A drawer-like table in a lab imager runs on two bought ball slides. This part stands each slide on the chamber's steel floor; 1,200 a year.

Datums: the slide's mid-length, its outer face and the floor's top.

- Slide: 200 long, 35 high, 12.7 mm thick, its centreline 43.5 mm up. M4 screws fix its outer rail at ±80 mm, driven from the table's side. The inner runner's M4 screws, at ±50 mm with 7.6 mm heads, must be driven from outside, through this part.
- Floor: M3 screws come up from below at ±65 mm, 11 mm inboard of the slide's outer face, through slots that allow 1 mm sideways.
- Room: the table's underside is 24.5 mm up. Carriers go in with the table through a mouth that leaves 4.3 mm outboard of each slide.

With the table drawn out and loaded, each side carries 18 N, 219 mm forward of the slide's middle. Spilt buffer is possible.

An angle of 1.5 mm DC01 steel, laser cut, bent once and powder coated, joins a vertical slide to a flat floor. It is 192 mm long. The upright is 60.5 mm high and backs nearly the whole slide.

The foot turns inward, under the table, because only 4.3 mm is free outboard. The sheet and the pressed-in M4 nuts behind the rail use 3.5 mm of that. The foot has clinch nuts too, so the M3 screws from below need no hand inside.

Two 9 mm holes at ±50 mm let a driver and the 7.6 mm screw heads through to the runner.

Drawn out, the load tries to lift the rear of the foot. About the front screw it is 18 x (219 - 65) = 2,770 N·mm, and over the 130 mm between the screws that is 21 N on the rear one, little for an M3.

The part in build123d (millimetres):

```python
"""Slide carrier. x = 0 is the slide's mid-length and y = 0 its outer face, with the table toward -y; the floor's top is at z = 9.5."""

from build123d import *

RIGHT = (0, -1, 0)
LEFT = (0, 1, 0)
DOWN = (0, 0, -1)
SIDES = (-1, 1)
CLINCH_M3 = 4.2
CLINCH_M4 = 5.4
T = 1.5
FLOOR = 8
SLIDE_LONG = 200
SLIDE_WIDE = 12.7
SLIDE_WEB = 1.2
SLIDE_Z = 53
ACCESS = 9


def aim(x, y, z, way):
    """The place of a fastener whose head looks along way."""
    return Location(Plane((x, y, z), z_dir=way))


def within(places, inner):
    """Each of the inner places at each of the places."""
    return [a * b for a in places for b in inner]


RAIL_SCREWS = [aim(s * 80, SLIDE_WIDE - SLIDE_WEB, 0, RIGHT) for s in SIDES]
RUNNER_SCREWS = [aim(s * 50, SLIDE_WEB, 0, LEFT) for s in SIDES]
CARRIER_HOLES = [aim(s * 65, -11, FLOOR, DOWN) for s in SIDES]


def prism(plane, corners, start, end, inset=0, taper=0):
    """An outline of corners (u, v) or (u, v, radius), extruded along the plane's normal."""
    with BuildPart() as part:
        with BuildSketch(plane.offset(start)) as outline:
            Polygon(*[c[:2] for c in corners], align=None)
            for u, v, radius in (c for c in corners if len(c) == 3):
                fillet(outline.vertices().sort_by_distance((u, v))[0], radius)
            if inset:
                offset(amount=-inset, kind=Kind.INTERSECTION)
        extrude(amount=end - start, dir=plane.z_dir, taper=taper)
    return part.part


def bent(plane, points, start, end, t=T):
    """Sheet along a centre line, bent at an inner radius of one thickness, from start to end along the plane's normal."""
    normals = [Vector(v0 - v1, u1 - u0).normalized() for (u0, v0), (u1, v1) in zip(points, points[1:])]
    faces = {s: [] for s in SIDES}
    for point, a, b in zip(points, normals[:1] + normals, normals + normals[-1:]):
        for s, corners in faces.items():
            u, v, _ = Vector(point) + (a + b) * s * t / 2 / (1 + a.dot(b))
            corners.append((u, v) if a == b else (u, v, t if s * a.cross(b).Z > 0 else 2 * t))
    return prism(plane, faces[1] + faces[-1][::-1], start, end)


def bores(places, d, depth, above=0):
    """Holes down the shanks of fasteners."""
    return [p * Pos(Z=-depth) * Solid.make_cylinder(d / 2, depth + above) for p in places]


with BuildPart() as part:
    add(bent(Plane.YZ, [(-19, FLOOR + 1.5 * T), (T / 2, FLOOR + 1.5 * T), (T / 2, SLIDE_Z + 17)], -SLIDE_LONG / 2 + 4, SLIDE_LONG / 2 - 4))
    rail, runner = [within([Pos(0, -SLIDE_WIDE, SLIDE_Z)], screws) for screws in (RAIL_SCREWS, RUNNER_SCREWS)]
    add(bores(CARRIER_HOLES, CLINCH_M3, 2 * T) + bores(rail, CLINCH_M4, 5) + bores(runner, ACCESS, 0, 20), mode=Mode.SUBTRACT)

result = part.part
```
